Design the panel that closes the gap at the floor, in front of a 559 mm wide switchgear section. It gets kicked and mopped, and must come off with a screwdriver for cleaning behind it.

Take the section's centre line, the floor and the plane of the doors as datum. Two frame posts stand behind, their front faces 30 mm back from the door plane. Each has a tapped M6 hole 22.8 mm above the floor, at x = ±263. The posts end 3.8 mm above the floor. Outside them the frame's side sheets, 4 mm thick, stand on the floor and begin 35 mm behind the door plane. A trim rail starts 79 mm above the floor. Neighbouring panels begin at the section's edges, x = ±279.5. The front should lie flush with the doors. We build 120 a year.

The panel has to bridge 30 mm between door plane and posts and resist a boot. A shallow channel does both: 2 mm DC01, laser-cut and folded, with flanges 30 mm deep along top and bottom. The edges of both meet the post faces, so a kick goes straight into the posts.

It is 73 mm high, and its top leaves 1 mm under the rail. At 558 mm long it keeps 0.5 mm to each edge of the section.

Two 8.4 mm holes at x = ±263, 22.8 mm up, take shoulder screws 8 × 30 with M6 ends. The shoulder bottoms on the post, so tightening cannot pull the front inward. Powder coat protects it from wet mops.

The lower edge lies 5 mm above the floor. A panel right on the floor could rise only 0.2 mm on the shoulders, and a higher bump would keep the screws from lining up. At 5 mm the lower flange is also clear of the posts' ends, 3.8 mm up, and bears on their faces with its full thickness.

CAD program (build123d, mm):

```python
"""Narrow kick plate."""

from build123d import *

NARROW = 559
HOLE_PITCH, FIRST_RAIL = 25.4, 99  # heights are counted in post holes from the lowest front rail
LOWEST_HOLE = -3
FRAME_T = 4
TRIM_T = 2
POST_W = 25
POST_Y = 30
SCREW_IN = FRAME_T + POST_W / 2
KICK_Z = (5, 78)  # lower and upper edge; the lower one clears bumps in the floor, yet meets the posts


def level(hole):
    return FIRST_RAIL + hole * HOLE_PITCH


CUT = Mode.SUBTRACT
WAYS = {"x": (1, 0, 0), "y": (0, 1, 0), "z": (0, 0, 1)}


def across(axis, at):
    return {"x": Plane.YZ.offset(at), "y": Plane.XZ.offset(-at), "z": Plane.XY.offset(at)}[axis]


def push(sketch, axis, amount, mode):
    extrude(sketch, amount, dir=WAYS[axis], mode=mode)


def prism(axis, a, b, corners, mode=Mode.ADD):
    """An extruded outline; a third number rounds that corner."""
    points = [c[:2] for c in corners]
    if sum(p[0] * q[1] - p[1] * q[0] for p, q in zip(points, points[1:] + points[:1])) < 0:
        points.reverse()
    with BuildSketch(across(axis, a)) as outline:
        Polygon(*points, align=None)
        for u, v, radius in (c for c in corners if len(c) == 3):
            fillet(outline.vertices().sort_by_distance((u, v, 0))[0], radius)
    push(outline.sketch, axis, b - a, mode)


def rounds(axis, a, b, d, spots=((0, 0),), mode=Mode.ADD):
    with BuildSketch(across(axis, a)) as outline:
        with Locations(*spots):
            Circle(d / 2)
    push(outline.sketch, axis, b - a, mode)


def holes(axis, a, b, d, spots=((0, 0),)):
    rounds(axis, a, b, d, spots, CUT)


def bend_radius(t):
    return t if t < 6 else 1.25 * t if t < 12 else 1.6 * t


def folded(axis, a, b, t, path, radius=None):
    """Sheet of thickness t, bent along the middle line path."""
    points, left, right = [Vector(*p) for p in path], [], []
    ways = [(q - p).normalized() for p, q in zip(points, points[1:])]
    for point, before, after in zip(points, ways[:1] + ways, ways + ways[-1:]):
        shift = Vector(-(before + after).Y, (before + after).X) * (t / 2 / (1 + before.dot(after)))
        turn, inner = before.cross(after).Z, radius or bend_radius(t)
        radii = ((), ()) if abs(turn) < 1e-6 else ((inner,), (inner + t,)) if turn > 0 else ((inner + t,), (inner,))
        left.append(((point + shift).X, (point + shift).Y, *radii[0]))
        right.append(((point - shift).X, (point - shift).Y, *radii[1]))
    prism(axis, a, b, left + right[::-1])


def grid(centre, columns, rows, column_pitch, row_pitch):
    return [(centre[0] + (i - (columns - 1) / 2) * column_pitch, centre[1] + (k - (rows - 1) / 2) * row_pitch) for i in range(columns) for k in range(rows)]


def trim_screws(width, z):
    return grid((0, z), 2, 1, width - 2 * SCREW_IN, 0)


def trim_channel(width, z0, z1, screw_z=None):
    t = TRIM_T
    folded("x", 0.5 - width / 2, width / 2 - 0.5, t, [(POST_Y, z1 - t / 2), (t / 2, z1 - t / 2), (t / 2, z0 + t / 2), (POST_Y, z0 + t / 2)])
    if screw_z is not None:
        holes("y", 0, t, 8.4, trim_screws(width, screw_z))


width = NARROW

with BuildPart() as channel:
    trim_channel(width, *KICK_Z, level(LOWEST_HOLE))

result = channel.part
```
